- Hidden bone of a serving robot's right arm; it carries one side of a dish rack.
- Datum: middle of the shoulder bar's bore. Outward, forward and up are positive, in mm.
- The centre line must follow the arm: shoulder (164, 0, 0), elbow (164, 104, -286), wrist (164, 299, -133), and on level into the hand to (164, 356, -133).
- Inner end: in the bar, 80 long and 35 square, bored to suit 2.5 behind and 2.5 below the middle of its square. A 6 mm upright dowel stands at the datum, from the bar's underside to 5 above the bore's axis, and an M6 screw crosses the bore front to back at 18.
- Outer end: a level steel plate, 4 thick, in the palm.
- The hand's shell leaves about 23 of height.
- Load: 69 N down at 332 forward, plus 90 N at 482 when someone leans on the rack.
- 150 a year, dry.

The hand is the tightest place: 23 mm of height allows a 20 mm tube. The same tube then has to carry the shoulder, where the moment is 69 x 0.332 + 90 x 0.482 = 66 N m. With a 2 mm wall the section is 464 mm³, so the stress is 143 MPa, and S235 holds it.

One tube bent three times, at shoulder, elbow and wrist, needs no joints inside the arm. All bends have a radius of 40 mm, twice the diameter, so one bending die makes them.

The load also twists the tube in its bar, and a plain clamp could slip. A 6.5 mm cross hole takes the M6 screw. A notch in the underside of the inner end fits round one side of the dowel, which stops the tube at its depth and sets its angle, so the palm comes out level. The outer end is left plain for welding to the palm plate. Zinc plating follows.

The model, in build123d:

```python
"""Right arm tube, where it sits in the robot.

The origin is on the floor; the brief's datum lies at (0, 4, 1175).
Forward is -y, and outward is -x once the tube is mirrored.
"""

import math
from build123d import *

ARM_X, SHOULDER_Y, SHOULDER_Z = 164, 4, 1175
UPPER_L, UPPER_LEAN, FORE_RISE, HAND_Z = 304, 20, 38, 1042
TUBE_D, TUBE_WALL, TUBE_BEND, TUBE_START, TUBE_END_Y, TUBE_HOLE = 20, 2, 40, 1, -352, 6.5
DOWEL = (6, 20)
CROSS_BOLT = (18, 0)
ELBOW = Vector(ARM_X, SHOULDER_Y - UPPER_L * math.sin(math.radians(UPPER_LEAN)), SHOULDER_Z - UPPER_L * math.cos(math.radians(UPPER_LEAN)))
FORE_PLANE = Plane(ELBOW, (1, 0, 0), Vector(0, -1, 0).rotate(Axis.X, -FORE_RISE))
WRIST = ELBOW + FORE_PLANE.z_dir * ((HAND_Z - ELBOW.Z) / math.sin(math.radians(FORE_RISE)))
TUBE_PATH = [Vector(TUBE_START, SHOULDER_Y, SHOULDER_Z), Vector(ARM_X, SHOULDER_Y, SHOULDER_Z), ELBOW, WRIST, Vector(ARM_X, TUBE_END_Y, HAND_Z)]
HANGING = (Align.CENTER, Align.CENTER, Align.MAX)


def make_left_arm_tube():
    with BuildPart() as tube:
        with BuildLine() as path:
            FilletPolyline(*TUBE_PATH, radius=TUBE_BEND)
        with BuildSketch(Plane(TUBE_PATH[0], z_dir=(1, 0, 0))):
            Circle(TUBE_D / 2)
            Circle(TUBE_D / 2 - TUBE_WALL, mode=Mode.SUBTRACT)
        sweep(path=path.line)
        with Locations(Location((CROSS_BOLT[0], SHOULDER_Y, SHOULDER_Z), (90, 0, 0))):
            Cylinder(TUBE_HOLE / 2, 2 * TUBE_D, mode=Mode.SUBTRACT)
        with Locations((0, SHOULDER_Y, SHOULDER_Z)):
            Cylinder(DOWEL[0] / 2 + 0.05, TUBE_D, align=HANGING, mode=Mode.SUBTRACT)  # the notch stops and clocks it on the bar's dowel
    return tube.part


result = mirror(make_left_arm_tube(), Plane.YZ)
```
